Welding dust must stay out of a control box that a flat panel closes. The box is 208 × 101 mm outside; measure from one corner. Its opening spans 4 to 202 mm and 4 to 97 mm. A post fills each corner, out to 15 mm from both outer edges. Halfway along each long side another post reaches 10 mm in from the outer edge, 8 mm wide at its tip and 20 mm at its root. Inner corners have a radius of 5.4 mm and post corners 3 mm. Round the whole opening runs a rebate, 2.5 mm wide and 1 mm deep. Six M3 screws, 4.5 mm from the edges, pull the panel down onto the rim. The panel is opened for service. 200 seals are needed a year.

The panel lands metal to metal on the rim, so the rebate alone sets the squeeze. Foam 1.5 mm thick in a rebate 1 mm deep is pressed by a third, enough to follow small unevenness at a force that six M3 screws close easily. Closed cells keep dust and moisture from creeping through.

The seal is one closed frame, 2.4 mm wide, so there is no butt joint to leak. It follows the opening round all six posts and so passes inside the screws, whose holes need no sealing of their own. The outer edge stays 0.1 mm off the rebate's wall, so the frame drops in without bunching.

It is laser cut from sheet, which needs no cutting die for 200 a year.

The model, in FreeCAD:

```python
"""Gasket. Closed-cell foam; it runs inside the panel's screws.

The box corner from which the brief measures is at X -84, Y -25; the gasket's underside is at Z 0.
"""

import math

import FreeCAD as App
import Part
from FreeCAD import Vector

UP = Vector(0, 0, 1)
BODY_X0 = -84
BODY_X1 = 124
WALL = 4
BAR_Y = 94
HOLDER_W = 36
BOX_Y0 = -25
BOX_Y1 = BAR_Y - HOLDER_W / 2
BOX_RIGHT_WALL = 6
BOX_POST = 15
BOX_ROOM_R = 5.4
GASKET_T = 1.5
REBATE_W = 2.5
SIDE_POST = 6
BOX_X = (BODY_X0 + BODY_X1) / 2


def box_room(grown=0):
    """The inside of the control box, with a post in each corner and in the middle of each long wall."""
    x0, x1, y0, y1 = BODY_X0 + WALL, BODY_X1 - BOX_RIGHT_WALL, BOX_Y0 + WALL, BOX_Y1 - WALL
    a, b, c, d, r = BODY_X0 + BOX_POST, BODY_X1 - BOX_POST, BOX_Y0 + BOX_POST, BOX_Y1 - BOX_POST, BOX_ROOM_R
    post = [(-4 - SIDE_POST, 0, r), (-4, SIDE_POST, 3), (4, SIDE_POST, 3), (4 + SIDE_POST, 0, r)]
    face = rounded([(a, y0, r), *((BOX_X + x, y0 + y, k) for x, y, k in post), (b, y0, r), (b, c, 3), (x1, c, r), (x1, d, r), (b, d, 3),
                    (b, y1, r), *((BOX_X - x, y1 - y, k) for x, y, k in post), (a, y1, r), (a, d, 3), (x0, d, r), (x0, c, r), (a, c, 3)])
    if grown:
        face = face.makeOffset2D(grown)
    return face


def rounded(corners):
    """A face through corners (x, y, radius)."""
    points = [Vector(x, y, 0) for x, y, _ in corners]
    arcs = []
    for i, (x, y, r) in enumerate(corners):
        p = points[i]
        u = (points[i - 1] - p).normalize()
        v = (points[(i + 1) % len(points)] - p).normalize()
        half = u.getAngle(v) / 2
        setback = r / math.tan(half)
        middle = p + (u + v).normalize() * (r / math.sin(half) - r)
        arcs.append((p + u * setback, middle, p + v * setback))

    edges = []
    for i, (start, middle, end) in enumerate(arcs):
        edges.append(Part.Arc(start, middle, end).toShape())
        edges.append(Part.makeLine(end, arcs[(i + 1) % len(arcs)][0]))
    return Part.Face(Part.Wire(edges))


outside = box_room(REBATE_W - 0.1).extrude(UP * GASKET_T)
inside = box_room().extrude(UP * GASKET_T)

result = outside.cut(inside)
Part.show(result)
```
